The operator watches the cutter through an opening in the router's front guard, 840 wide and 1,000 high. Give it a clear pane that stops chips and broken cutter tips.

The pane lies behind a 2.66 mm steel frame. Six M8 screws pass through frame and pane into two 8 mm clamp bars. They stand 485 left and right of the opening's middle, at its mid-height and 445 above and below. The frame's side walls leave 1,044 inside. When pane and bars are pushed up into place, they pass a fixed edge 18 mm behind the frame's outer face.

The hall can warm or cool by 30 °C. Dust is wiped off daily. One per guard; we build 80 a year.

Glass would splinter and acrylic would crack, so the pane is polycarbonate. Frame and clamp bar leave 18 - 2.66 - 8 = 7.3 mm, and 6 mm sheet fits. Whether it stops a thrown cutter tip is to be tested. Bare polycarbonate scratches easily, and dust wiped off daily would soon cloud the operator's view. The 6 mm sheet is therefore bought with a hard coat on both faces. Such a coat can make polycarbonate crack more readily under a blow, so the test is to be done on coated sheet.

At 1,010 x 1,060 it overlaps the frame by 85 at the sides, where the screws are, and by 30 at top and bottom. A blow then has to pull a broad edge through the opening.

Polycarbonate grows about 0.065 mm per metre and degree. Over the 970 between the screw rows that is 1.9 mm for 30 °C. The holes are therefore 13 mm for M8 screws, with 2.5 mm of play all round, and leave 13.5 mm to the edge.

The outline, with 8 mm corners, and the holes are milled, because a laser chars this plastic.

The part in build123d (millimetres):

```python
"""Window."""

from build123d import *

BOTH = (-1, 1)


def row(count, pitch, middle=0):
    return [middle + (k - (count - 1) / 2) * pitch for k in range(count)]


PANE = (1010, 1060)
PANE_T = 6  # polycarbonate sheet, hard-coated on both faces
PANE_HOLE = 13
WINDOW_SCREW_X, WINDOW_SCREW_Z = 485, row(3, 445)


def pierce(points, d):
    """Round holes in the open sketch."""
    with Locations(*points):
        Circle(d / 2, mode=Mode.SUBTRACT)


with BuildPart() as pane:
    with BuildSketch(Plane.XZ):
        RectangleRounded(*PANE, 8)
        pierce([(side * WINDOW_SCREW_X, z) for side in BOTH for z in WINDOW_SCREW_Z], PANE_HOLE)  # room for the pane to grow
    extrude(amount=-PANE_T)

result = pane.part
```
